- This pin locks a robot joint when the power is off: a spring drops it between the spokes of a disc on the motor shaft, and a solenoid draws it back by 2 mm.
- Heights from the top of the guide plate, positive toward the solenoid.
- Guide plate: 4 mm hole down to −11, with a counterbore 8 mm across and 1.5 deep on top.
- Disc: −12.5 to −14. The drawn pin must clear it.
- Solenoid, up to +13: bore 6.2 mm up to a stop at +7, then 3.3 mm to +11.5 for the spring, then 2.3 mm right through. The pin also serves as its armature.
- Spring: 3 mm outside, 2.5 mm inside, 6.5 mm long with the pin down; 0.5 to 1 N.
- A technician must be able to pull the pin by hand from above the solenoid.
- Load: the disc slips at 2.3 N m, and its spokes meet the pin at 31.5 mm radius, at up to 3,000 rpm.
- 3,000 a year.

One piece does three jobs, so it has three diameters.

The nose is 3.96 mm, which slides in the 4 mm guide. It reaches down to −14, level with the disc's underside, so a spoke meets it over the disc's thickness, less the 0.3 mm chamfer at its tip. Drawn back by 2 mm, it clears the disc by 0.5 mm. The slipping disc pushes with 2.3 N m / 31.5 mm = 73 N; at 3 mm below the guide that bends the nose with 36 MPa. The blow at full speed is higher and has to be tested.

The head, 6 mm across, is the armature. It rests in the counterbore when the pin is down, and meets the solenoid's stop after 2 mm. The 2 mm tail guides the spring and stands 3.5 mm out of the solenoid for the fingers.

Spokes would wear a soft nose, while the armature should stay magnetically soft. Case-hardening steel allows both: turned, hardened at the nose only, then ground there. A grinding wheel can't clear a square corner, and what it leaves there would hold the head off the counterbore's floor. So a relief groove is turned into the nose right under the head, 1 mm wide and 0.2 mm deep. With the pin down, 8.5 mm of the nose still bear in the guide.

The part in FreeCAD (millimetres):

```python
"""Arm brake pin."""

import FreeCAD as App
import Part
from FreeCAD import Vector

BRAKE_STROKE = 2
BRAKE_PIN_D, BRAKE_PIN_PLAY, DISC_ROOM = 4, 0.04, 1.5  # the disc runs this far under the pin's guide
BRAKE_PIN_OUT = DISC_ROOM + BRAKE_STROKE - 0.5  # lifted, it clears the disc by 0.5
NOSE_RELIEF = (1, 0.2)  # width and depth of the groove under the head, where the grinding wheel runs out
ARMATURE_D = 6
ARMATURE_L = 5
TAIL_D = 2
TAIL_OUT = 3.5
SOLENOID_H = 13
SOLENOID_PILOT = (8, 1.5)
SEAT_T = 11


def outline(corners):
    """The points of a half section from its corners (radius, height); a third number chamfers that corner."""
    points = []
    for before, corner, after in zip(corners[-1:] + corners[:-1], corners, corners[1:] + corners[:1]):
        here = Vector(corner[0], 0, corner[1])
        if len(corner) == 2:
            points.append(here)
        else:
            for other in (before, after):
                along = Vector(other[0], 0, other[1]) - here
                along.normalize()
                points.append(here + along * corner[2])
    return points


def half_section(corners):
    points = outline(corners)
    return Part.Face(Part.makePolygon(points + points[:1]))


def brake_pin_section():
    """The hardened nose runs in the guide plate; the soft head is the solenoid's armature, and stops in the plate's counterbore."""
    nose, head, tail = (BRAKE_PIN_D - BRAKE_PIN_PLAY) / 2, ARMATURE_D / 2, TAIL_D / 2
    tip, stop, top = -SEAT_T - BRAKE_PIN_OUT, -SOLENOID_PILOT[1], SOLENOID_H + TAIL_OUT
    wide, deep = NOSE_RELIEF
    return [(0, tip), (nose, tip, 0.3), (nose, stop - wide), (nose - deep, stop - wide), (nose - deep, stop), (head, stop), (head, ARMATURE_L, 0.2), (tail, ARMATURE_L), (tail, top, 0.3), (0, top)]


result = half_section(brake_pin_section()).revolve(Vector(0, 0, 0), Vector(0, 0, 1), 360)
Part.show(result)
```
